A pair of these holds the folding push handle of a glass lifting cart on the flat rear face of a steel box, 146 mm high. The handle's arm is a tube 60 mm wide and 40 mm high that ends 20 mm past its M10 pivot bolt; a second M10 bolt, 55 mm from the pivot toward the grip, locks it level, or 32° up or down. When the mast is laid down for loading into a van, wheels on the handle carry about 700 N at 212 mm from the pivot. Yearly need: 300.

A flat plate each side of the arm, welded by its edge to the box, is all the joint needs. Laser cutting puts all four 11 mm holes in place in one go.

First the pivot's distance from the box: the arm's end corners swing at √(20² + 20²) = 28 mm, so I set the pivot 32 mm out and they clear by nearly 4 mm. The three lock holes lie on a 55 mm arc at 0° and ±32°, with 19 mm of steel between them. The plate, 106 × 96 mm, leaves about 19 mm from their centres to the edge.

Loading gives the worst force. The lock bolt sees 700 × 212 / 55 = 2.7 kN and the pivot 2.7 − 0.7 = 2.0 kN, half on each plate. On 6 mm of thickness that is at most 1350 / (10 × 6) = 23 MPa in the hole, well within S235. The free corners are rounded to 6 mm, since hands pass here.

The part in CadQuery (millimetres):

```python
"""Handle ear."""

import math
import cadquery as cq

HANDLE_BOX = (150, 250, 5)
HANDLE_PLATE_T = 6
HANDLE_PIVOT_Y = -288
HANDLE_DROOP = 32
HANDLE_LOCK_R = 55
EAR_T = 6
EAR_L = 106
EAR_H = 96
CLEAR = {3: 3.4, 4: 4.5, 5: 5.5, 6: 6.6, 8: 9, 10: 11, 12: 13.5}


def sin(angle):
    return math.sin(math.radians(angle))


def cos(angle):
    return math.cos(math.radians(angle))


ear = (
    cq.Workplane("XY", origin=(-HANDLE_PLATE_T - HANDLE_BOX[1] - HANDLE_PIVOT_Y - EAR_L, 0, 0))
    .box(EAR_L, EAR_H, EAR_T, centered=(False, True, False))
    .edges("|Z and <X")
    .fillet(6)
    .faces(">Z")
    .workplane(origin=(0, 0, 0))
    .pushPoints([(0, 0)] + [(-HANDLE_LOCK_R * cos(a), HANDLE_LOCK_R * sin(a)) for a in (-HANDLE_DROOP, 0, HANDLE_DROOP)])
    .hole(CLEAR[10])
)

result = ear
```
